- Holds a small servo motor in a pocket of a robot's forearm and lets its toothed belt be tightened.
- Datum: motor axis; x runs along the belt.
- Motor: 60 mm square, pilot 50 diameter and 4 high, four M4 threads 8 deep on a 70 circle at 45°. Its flange lies level with the forearm's face.
- Forearm: pocket 72 (x) by 68, with M5 threads round it at x = ±44, y = ±28.
- The pulley starts 16 above the forearm's face.
- A cover leaves 90 across the belt. It closes in a 45 radius about a point 30 from the motor axis, away from the driven pulley.
- Belt pull 250 N; adjustment of about 1 mm each way.
- 40 a year, in oily air.

The motor hangs from the plate inside its pocket, and the plate slides on the forearm's face. So the adjustment goes into the plate's own holes: four slots, 5.5 wide and 2 mm longer than wide, along the belt. The motor has 6 mm free at each end of the pocket, so it never touches.

Four M5 screws at about 4 kN each hold by friction, 4 x 4,000 x 0.12 = 1.9 kN against 250 N of belt pull.

Thickness is 4.76 mm. It takes the full 4 mm pilot in a 50.3 hole, and with M4 heads on top it still ends 7 mm below the pulley. At 106 x 78 with 14 mm corners it covers the pocket and fits the cover's rounded end. Laser-cut S235 is accurate enough for all of this, and zinc keeps rust off the sliding face.

The model, in FreeCAD:

```python
"""Motor plate."""

import math

import FreeCAD as App
import Part
from FreeCAD import Vector

PLATE_5 = 4.76
CLEAR = {3: 3.4, 4: 4.5, 5: 5.5, 6: 6.6, 8: 9, 10: 11, 12: 13.5, 16: 18}  # clearance holes: ISO 273 medium, but M16 is 0.5 wider
WRIST_SERVO = dict(frame=60, length=108, flange=8, pilot=50, screws=(70, 4), shaft=(14, 30, 5))


def grid(dx, dy, x=0, y=0):
    """The corners of a rectangle about x, y; a pair if one side is 0."""
    return sorted({(x + i * dx / 2, y + j * dy / 2) for i in (-1, 1) for j in (-1, 1)})


def circle(pcd, count, start=0, x=0, y=0):
    turns = [math.radians(start + 360 * k / count) for k in range(count)]
    return [(x + pcd / 2 * math.cos(a), y + pcd / 2 * math.sin(a)) for a in turns]


def slab(w, h, z0, z1, r, x=0, y=0):
    box = Part.makeBox(w, h, z1 - z0, Vector(x - w / 2, y - h / 2, z0))
    corners = [e for e in box.Edges if abs(e.CenterOfMass.z - (z0 + z1) / 2) < 1e-6]
    return box.makeFillet(r, corners)


def bore(d, z0, z1, spots=((0, 0),)):
    return [Part.makeCylinder(d / 2, z1 - z0, Vector(x, y, z0)) for x, y in spots]


def slot(length, width, z0, z1, spots=((0, 0),)):
    """A slot along x, length between the centres of its ends."""
    a, r = length / 2, width / 2
    outline = Part.Wire([
        Part.LineSegment(Vector(-a, -r, z0), Vector(a, -r, z0)).toShape(),
        Part.Arc(Vector(a, -r, z0), Vector(a + r, 0, z0), Vector(a, r, z0)).toShape(),
        Part.LineSegment(Vector(a, r, z0), Vector(-a, r, z0)).toShape(),
        Part.Arc(Vector(-a, r, z0), Vector(-a - r, 0, z0), Vector(-a, -r, z0)).toShape(),
    ])
    solid = Part.Face(outline).extrude(Vector(0, 0, z1 - z0))
    return [solid.translated(Vector(x, y, 0)) for x, y in spots]


def motor_bolts(motor):
    return circle(motor["screws"][0], 4, 45)


MOTOR_PLATE_SCREWS = grid(88, 56)

part = slab(106, 78, 0, PLATE_5, r=14)
part = part.cut(bore(WRIST_SERVO["pilot"] + 0.3, 0, PLATE_5))
part = part.cut(bore(4.8, 0, PLATE_5, motor_bolts(WRIST_SERVO)))
part = part.cut(slot(2, CLEAR[5], 0, PLATE_5, MOTOR_PLATE_SCREWS))  # tensions the belt

result = part
Part.show(result)
```
